On the side of a robot's elbow is the opening of a closed hollow in the casting; all cables run outside it. It needs a cover that also carries two cable clips.

Datum: the elbow axis; first number forward, second up, in mm. The opening's corners, which are rounded, lie at (213, 108), (233, 72), (236, 20), (142, −60), (142, 30), (120, 85) and (120, 108). The flat face round it ends at about (224, 106), (248, 80), (252, 13) and (112, −109); from there its rear edge runs up to (106, 130), where a step 3 mm high bounds the face at the top.

M5 threads, 11 deep, are at (121, 30), (243, 30), (114, 100) and (117, −50). The first two also hold the clips, whose feet are 2 mm thick and whose loops lie 36 mm from the screws, toward each other. Each clip carries a heavy cable's end, and the cable tugs at it as the arm moves. Use one length of screw throughout. The place sees weld spatter and fitters' elbows. 1,000 a year.

A flat cover with an odd outline and four holes is a laser job, with no tool to pay for. Mild steel S235 stands spatter and knocks, and is tumbled and painted.

The outline laps the opening by about 9 mm at its narrowest, measuring 144 × 221 mm overall. Its corners are rounded by 8 to 14 mm, so they don't catch sleeves or cables. Along the front and rear its edges lie half a millimetre inside the face's own, and bend inward with them at the upper front. A plainer outline of five corners, with 12 mm of lap, would stand over the edge by about 5 mm at the upper front and by up to 4 along the front and rear, and a sleeve or cable could hook behind that lip. At least 3 mm of sheet is left outside each hole.

3 mm is stiff enough for the clips. Their feet sit right over the threads, so an outward tug goes into the housing. Their loops lie over the opening, but even 100 N pressed on the sheet there bends it by less than 0.1 mm. It also lets one M5 × 12 screw serve everywhere. Under a clip 12 − 3 − 2 = 7 mm of it enters the thread, and elsewhere 9, short of the 11 available. The holes are 5.5 mm, which takes up the scatter between four drilled threads.

The part in FreeCAD (millimetres):

```python
"""Junction plate. The origin is on the elbow axis, x points backward and y up; z = 0 is the outside, and the sheet grows toward the housing."""

import math
import FreeCAD as App
import Part
from FreeCAD import Vector


CLEAR = {3: 3.4, 4: 4.5, 5: 5.5, 6: 6.6, 8: 9, 10: 11, 12: 13.5, 16: 17.5}
JUNCTION_SCREWS = [(-121, 30), (-243, 30), (-114, 100), (-117, -50)]
JUNCTION_SHEET = 3
JUNCTION_PLATE = [(-223.5, 126, 10), (-223.5, 105, 14), (-247.5, 79, 14), (-251.5, 13, 14), (-112.5, -104, 8), (-106.5, 126, 8)]  # just inside the housing's face, so that no lip stands over it


def outline(corners):
    """A face through the rounded corners (u, v, radius)."""
    points = [Vector(u, v, 0) for u, v, radius in corners]
    sides = [(b - a).normalize() for a, b in zip(points, points[1:] + points[:1])]
    arcs = []
    for k, point in enumerate(points):
        radius = corners[k][2]
        before, after = sides[k - 1], sides[k]
        bend = before.getAngle(after)
        back = radius * math.tan(bend / 2)
        middle = point + (after - before).normalize() * (radius / math.cos(bend / 2) - radius)
        arcs.append((point - before * back, middle, point + after * back))
    edges = []
    for k, (start, middle, end) in enumerate(arcs):
        edges.append(Part.LineSegment(arcs[k - 1][2], start).toShape())
        edges.append(Part.Arc(start, middle, end).toShape())
    return Part.Face(Part.Wire(edges))


corners = JUNCTION_PLATE
thickness = JUNCTION_SHEET
holes = [(CLEAR[5], JUNCTION_SCREWS)]

part = outline(corners).extrude(Vector(0, 0, thickness))
for d, spots in holes:
    for x, y in spots:
        part = part.cut(Part.makeCylinder(d / 2, thickness + 2, Vector(x, y, -1)))

result = part
Part.show(result)
```
